The first pinion of a small servo's gear train sits on the motor shaft. Heights are in mm from the pinion's underside; the wheel that it drives lies toward +x.

- Shaft: 1.0 across, with a flat 0.15 deep toward −x; it ends at 1.9.
- Wheel: 41 teeth, module 0.2, 20 degrees, profile shift −0.35, centre distance 5.02, tip radius 4.24, between heights 0.8 and 1.5.
- Ratio 41:9.
- Motor and pinion go in together from below through a 3.96 bore.
- 0.86 mN m at stall, 20,000 rpm unloaded, greased.
- It must not creep up the shaft and come out of mesh.
- 200,000 a year.

Nine teeth on a 1 mm shaft leave little material: the root radius is 0.73 mm and the bore's 0.495 mm, so the wall is 0.235 mm. A profile shift of +0.35 limits undercut and thickens the teeth. The load is small: 0.86 mN m on a 0.9 mm radius is about 1 N, which moulded PA6 should carry quietly.

A hub 3.2 mm across and 0.6 mm high adds grip below the teeth. It still passes the 3.96 mm bore. Once the wheel is on, its rim overhangs the hub by 1.6 − (5.02 − 4.24) = 0.8 mm, with a gap of 0.2 mm, so the pinion can't climb out of mesh.

The bore is 1% under the shaft's size and has its flat, so it drives without glue. A chamfer guides the shaft in. The teeth run from 0.6 to 1.9 mm and overlap the wheel at both faces.

The model, in CadQuery:

```python
"""Motor pinion."""

from math import acos, cos, degrees, pi, radians, sin, sqrt, tan
import cadquery as cq

LEAD_IN = 0.3
PRESS = 0.99  # a moulded bore that grips metal is 1% under its size
PRESSURE_ANGLE, ROOT_ROUNDING = 20, 0.3  # the rounding reaches at least so many modules above the root; here it runs on to the base circle, at 0.58
MOTOR_PINION = (0.2, 9, 0.35, 1, 1.2)
PINION_HUB_D, PINION_HUB_H, PINION_FACE = 3.2, 0.6, 1.3  # the hub is captive under the first wheel
MOTOR_SHAFT_D = 1
MOTOR_FLAT = 0.15  # on the shaft


def tip_radius(gear):
    module, teeth, shift, addendum, _ = gear
    return module * (teeth / 2 + shift + addendum)


def root_radius(gear):
    module, teeth, shift, _, dedendum = gear
    return module * (teeth / 2 + shift - dedendum)


def toothed(gear, z, mate):
    """Involute teeth with fully rounded roots. A pinion turns a tooth toward its mate's side."""
    module, teeth, shift, *_ = gear
    involute = lambda angle: tan(angle) - angle
    alpha, step = radians(PRESSURE_ANGLE), 360 / teeth
    base, tip, root = module * teeth / 2 * cos(alpha), tip_radius(gear), root_radius(gear)
    foot = max(base, root + ROOT_ROUNDING * module)
    thickness = pi / 2 + 2 * shift * tan(alpha)
    half = lambda r: degrees(thickness / teeth + involute(alpha) - involute(acos(base / r)))
    at = lambda r, angle: (r * cos(radians(angle)), r * sin(radians(angle)))
    flank = [foot + part * (tip - foot) for part in (0, 0.15, 0.4, 0.7, 1)]
    outline = cq.Workplane("XY", origin=(0, 0, z)).moveTo(*at(foot, mate - half(foot)))
    for k in range(teeth):
        middle = mate + k * step
        outline = (
            outline.spline([at(r, middle - half(r)) for r in flank[1:]], includeCurrent=True)
            .lineTo(*at(tip, middle + half(tip)))
            .spline([at(r, middle + half(r)) for r in flank[-2::-1]], includeCurrent=True)
            .threePointArc(at(root, middle + step / 2), at(foot, middle + step - half(foot)))
        )
    return outline.close()


def flatted(d, flat, z):
    """A shaft's end with a flat of that depth toward -x."""
    x = flat - d / 2
    y = sqrt((d / 2) ** 2 - x**2)
    return cq.Workplane("XY", origin=(0, 0, z)).moveTo(x, -y).threePointArc((d / 2, 0), (x, y)).close()


def lead_in(d, z, way, flare=LEAD_IN / 2):
    """The section that chamfers the mouth at z of a bore that runs from there up (1) or down (-1)."""
    return (
        cq.Workplane("XZ")
        .polyline([(0, z), (d / 2 + flare, z), (d / 2, z + way * LEAD_IN), (0, z + way * LEAD_IN)])
        .close()
    )


result = (
    cq.Workplane("XY")
    .circle(PINION_HUB_D / 2)
    .extrude(PINION_HUB_H)
    .union(toothed(MOTOR_PINION, PINION_HUB_H, 0).extrude(PINION_FACE))
    .cut(flatted(MOTOR_SHAFT_D * PRESS, MOTOR_FLAT, 0).extrude(PINION_HUB_H + PINION_FACE))
    .cut(lead_in(MOTOR_SHAFT_D * PRESS, 0, 1).revolve(360, (0, 0, 0), (0, 1, 0)))
)
```
